- This plate pulls a processor cooler's copper block onto its socket through six spring screws, and keeps those screws captive.
- Datum: centre of the plate's underside, z up.
- Below: the block's flange, 78 × 66, at z = 0. Its pad, 75.6 × 34.6 with corner radius 2, rises to z = 4.5 and must end flush, with 0.2 play all round.
- Above: the heat pipes' cover, 48 × 68, lies centred on the plate's top. Cover and flange are both soldered to the plate.
- Screws at (±52, ±25) and (0, ±41.5): necks of 4.5 that must float 0.3 each way, and shoulders of 5.4 that the plate must stop.
- Springs, 5.6 inside and 8.8 outside, stand on the top and push with 156 N each.
- E-clips, 9 across and 0.7 thick, go on from the side. At rest their upper faces bear on the plate at z = 0.9.
- Footprint allowed: 120 × 95.
- Mass matters; 20,000 a year.

The plate carries force and little heat, so aluminium 5052-H32 does and saves about 0.2 kg against copper. It is nickel plated to take solder.

The flush pad sets the thickness at 4.5. If the flange pushes back evenly, with 936 / 78 = 12 N/mm, bending peaks 13 from the centre, where the window leaves 57 of width: (312 × 39 − 12 × 26² / 2) / (57 × 4.5² / 6) = 42 MPa. The stress is highest at the middle screws, where hole and recess leave 19 of full thickness and 4.4 of 3.6 on each side, a section modulus of 141 mm³: (312 × 52 − 12 × 39² / 2) / 141 = 50 MPa, still far below yield.

At this volume the outline, 118 × 92 and narrowed to 85 at the ends, is blanked together with the 76 × 35 window. The 5.1 screw holes give the necks their 0.3 float and still stop a 5.4 shoulder. The middle pair leave only 1.95 to the edge, less than the plate's thickness, so holes are drilled and not punched.

Under each hole a recess 10 wide and 0.9 deep runs out to the nearest edge. The E-clip slides in through it and, at rest, sits within the plate's thickness.

The model, in FreeCAD:

```python
"""Mounting plate."""

import math
import FreeCAD as App
import Part
from FreeCAD import Vector

PLATE_L, PLATE_W, PLATE_T, PLATE_R = 118, 92, 4.5, 0.5  # SP5 cooler footprint
END_W, WAIST_L = 85, 77  # the plate is narrower at its ends
WINDOW_L, WINDOW_W, WINDOW_R = 76, 35, 2
WAIST_R = 1.5
SCREWS = [(-52, -25), (0, -41.5), (52, -25), (52, 25), (0, 41.5), (-52, 25)]
SCREW_HOLE = 5.1
RECESS_W, RECESS_H = 10, 0.9  # room for the E-clips, open to the plate's edge

X, Y, Z = Vector(1, 0, 0), Vector(0, 1, 0), Vector(0, 0, 1)


def way_out(x, y):
    """From a screw to the nearest edge of the plate, in degrees."""
    return math.copysign(90, y) if x == 0 else 90 - math.copysign(90, x)


# a quarter of the plate, mirrored all round
x_end, y_end = PLATE_L / 2, END_W / 2
x_waist, y_waist = WAIST_L / 2, PLATE_W / 2
outline = Part.Wire([
    Part.makeLine(Vector(0, 0, 0), Vector(x_end, 0, 0)),
    Part.makeLine(Vector(x_end, 0, 0), Vector(x_end, y_end - PLATE_R, 0)),
    Part.makeCircle(PLATE_R, Vector(x_end - PLATE_R, y_end - PLATE_R, 0), Z, 0, 90),
    Part.makeLine(Vector(x_end - PLATE_R, y_end, 0), Vector(x_waist + WINDOW_R, y_end, 0)),
    Part.makeCircle(WINDOW_R, Vector(x_waist + WINDOW_R, y_end + WINDOW_R, 0), Z, 180, 270),
    Part.makeCircle(WAIST_R, Vector(x_waist - WAIST_R, y_waist - WAIST_R, 0), Z, 0, 90),
    Part.makeLine(Vector(x_waist - WAIST_R, y_waist, 0), Vector(0, y_waist, 0)),
    Part.makeLine(Vector(0, y_waist, 0), Vector(0, 0, 0)),
])
plate = Part.Face(outline).extrude(Z * PLATE_T)
plate = plate.fuse(plate.mirror(Vector(0, 0, 0), X)).removeSplitter()
plate = plate.fuse(plate.mirror(Vector(0, 0, 0), Y)).removeSplitter()

window = Part.makeBox(WINDOW_L, WINDOW_W, PLATE_T, Vector(-WINDOW_L / 2, -WINDOW_W / 2, 0))
upright = [e for e in window.Edges if abs(e.tangentAt(e.FirstParameter).z) > 0.5]
window = window.makeFillet(WINDOW_R, upright)
plate = plate.cut(window)

for x, y in SCREWS:
    plate = plate.cut(Part.makeCylinder(SCREW_HOLE / 2, PLATE_T, Vector(x, y, 0)))

# round about the screw, straight on the way out
r = RECESS_W / 2
sides = Part.makePolygon([
    Vector(0, -r, 0), Vector(RECESS_W, -r, 0), Vector(RECESS_W, r, 0), Vector(0, r, 0)
])
slot = Part.Wire(sides.Edges + [Part.makeCircle(r, Vector(0, 0, 0), Z, 90, 270)])
for x, y in SCREWS:
    recess = Part.Face(slot).extrude(Z * RECESS_H)
    recess.Placement = App.Placement(Vector(x, y, 0), App.Rotation(Z, way_out(x, y)))
    plate = plate.cut(recess)

result = plate.removeSplitter()
Part.show(result)
```
